A robot vacuum has an infrared remote-control receiver behind each flank. We need the pane that closes the opening in front of it, lets 38 kHz infrared signals through and hides the electronics.

The opening is a notch in a 2.2 mm shell wall, open at the wall's lower edge. Take that edge as zero height. The notch is 13.5 mm high, 27.7 wide at the bottom and 26.1 at the top. The wall's outside has a radius of 143 mm at the edge and leans inward by 0.26 over the notch's height. From below, the lower housing's lip rises 1.5 mm behind the wall, with its outer face at radius 141.8. The receiver's lens is 7 mm up, with its front at radius 138.7.

The pane goes in from inside the shell, before the housing is closed. It sees knocks from furniture and damp cloths. We need 100,000 a year.

The pane has to fill the notch flush and must not be pushed inward or out. I mould it in dark-tinted polycarbonate, which passes infrared and takes knocks.

The outer face follows the wall's 143 mm radius and its lean. The sides lean 3.5 degrees like the notch, at 26.5 mm wide halfway up, which leaves 0.2 mm a side. A flange behind the wall, 1.2 mm thick and 29.5 wide at the same height, overlaps the notch by about 1.3 mm at the sides and 2 at the top. It stops the pane from coming out and gives the glue a face.

The bottom 1.7 mm is only 1.12 thick, because the lower housing's lip stands behind it; its back at radius 141.88 just clears the lip. Elsewhere pane and flange together are about 3.4 mm thick, which leaves 0.8 mm to the receiver's lens.

CAD program (CadQuery, mm):

```python
"""Window. Tinted pane over a remote-control receiver. Its z points out of the flank, its y up from the seam."""

from math import radians, tan
import cadquery as cq

SHUT_OFF = 3.5  # the lean of edges at which the halves of a mould shut on each other
WALL = 2.2
BODY_R = 143
LAP = 1.5
WINDOW_W = 26.5
WINDOW_H = 13.5


def lean(height):
    """How far an edge on which a mould shuts off runs aside over this height."""
    return height * tan(radians(SHUT_OFF))


def revolved(points, arc):
    """A profile of (r, z), r counted from BODY_R, turned about the body's axis to half the arc on either side."""
    return (
        cq.Workplane("YZ")
        .polyline([(z, r) for r, z in points])
        .close()
        .revolve(arc, (0, -BODY_R), (1, -BODY_R))
        .rotate((0, 0, -BODY_R), (0, 1, -BODY_R), -arc / 2)
    )


def window_plan(width):
    """So wide at half its height, with edges that lean as those of its notch."""
    half = [(width / 2 - lean(y - WINDOW_H / 2), y) for y in (-2, WINDOW_H + 3)]
    return cq.Workplane("XY").polyline(half + [(-x, y) for x, y in half[::-1]]).close()


lap = LAP + 0.2
window = cq.Workplane("XY")
for width, profile in ((WINDOW_W, [(-1.12, 0), (0, 0), (-0.25, WINDOW_H - 0.1), (-2.5, WINDOW_H - 0.1), (-2.5, lap), (-1.12, lap)]),
                       (WINDOW_W + 3, [(-3.4, lap), (-WALL, lap), (-WALL - 0.28, WINDOW_H + 2), (-3.6, WINDOW_H + 2)])):
    pane = revolved(profile, 20).intersect(window_plan(width).extrude(10, both=True))
    window = window.add(pane)

result = window.combine()
```
